Magnetic angle sensors sit about 5 mm behind a brake whose coil has 259 ampere-turns and whose linings shed dust; something must stand between them. It lies against the brake body's rear face, 59.92 mm across, and is held by the three M2.5 studs of the standoffs that carry the sensor board, on a 54 mm circle at 45°, 165° and 285° from the motor lead. The lead's wires pass within a circle of 5.6 mm centred at a radius of 32 mm. A shaft of 23.6 mm diameter turns through the middle at 6,000 rpm, and the encoder's rotor starts 0.98 mm behind the brake. Each of 1,000 actuators a year takes one.

To catch a magnetic field the shield has to be magnetic itself, so it is steel: galvanised DX51D, laser-cut and tumbled. A sheet of 0.5 mm leaves 0.48 mm to the turning encoder rotor.

It is a ring of 60 mm, which covers the rear of the brake except at one notch. The bore of 25 mm clears the shaft by 0.7 all round and leaves little way for dust.

A notch 9 mm wide, starting at a radius of 27.5 mm, lets the motor lead's wires past with 1.7 mm on each side and below. Three 2.9 mm holes go over the standoffs' studs, so the parts that carry the board also clamp the shield and it needs no screws of its own. How much field still gets through has to be measured.

CAD program (build123d, mm):

```python
"""Encoder shield.

z = 0 is its rear face, toward the encoder's rotor; the face at z = 0.5 lies against the brake. +X points to the motor lead.
"""

from collections import namedtuple
from math import cos, radians, sin
from build123d import *

Holes = namedtuple("Holes", "circle angles")


def evenly(count, first=0.0):
    return [first + 360 * k / count for k in range(count)]


CLEAR = {2: 2.4, 2.5: 2.9, 3: 3.4}
LEAD_NOTCH_R, LEAD_NOTCH_W = 27.5, 9  # in encoder board and shield
BRAKE_D = 60
STANDOFFS = Holes(54, evenly(3, 45))  # counted from the lead notch
SHIELD_T = 0.5
SHIELD_BORE = 25


def polar(radius, angle):
    return radius * cos(radians(angle)), radius * sin(radians(angle))


def on_front(holes, z):
    """Places on a face at z that looks toward +Z, the brake's side."""
    return [Rot(Z=a) * Pos(holes.circle / 2, 0, z) for a in holes.angles]


def hole(places, d, depth=None, mouth=0.0):
    """A hole of that depth, or right through, with a chamfer at its mouth."""
    with Locations(*places):
        if mouth:
            CounterSinkHole(d / 2, d / 2 + mouth, depth, 90)
        else:
            Hole(d / 2, depth)


def radial_slot(start, end, width, corner, angle=0.0):
    with BuildSketch() as sketch:
        with Locations(polar((start + end) / 2, angle)):
            RectangleRounded(end - start, width, corner, angle)
    return sketch.sketch


def ring_sketch(outside, bore, notch=False):
    with BuildSketch() as sketch:
        Circle(outside / 2)
        Circle(bore / 2, mode=Mode.SUBTRACT)
        if notch:
            add(radial_slot(LEAD_NOTCH_R, outside, LEAD_NOTCH_W, 2), mode=Mode.SUBTRACT)
    return sketch.sketch


with BuildPart() as part:
    extrude(ring_sketch(BRAKE_D, SHIELD_BORE, notch=True), SHIELD_T)
    hole(on_front(STANDOFFS, SHIELD_T), CLEAR[2.5])

result = part.part
```
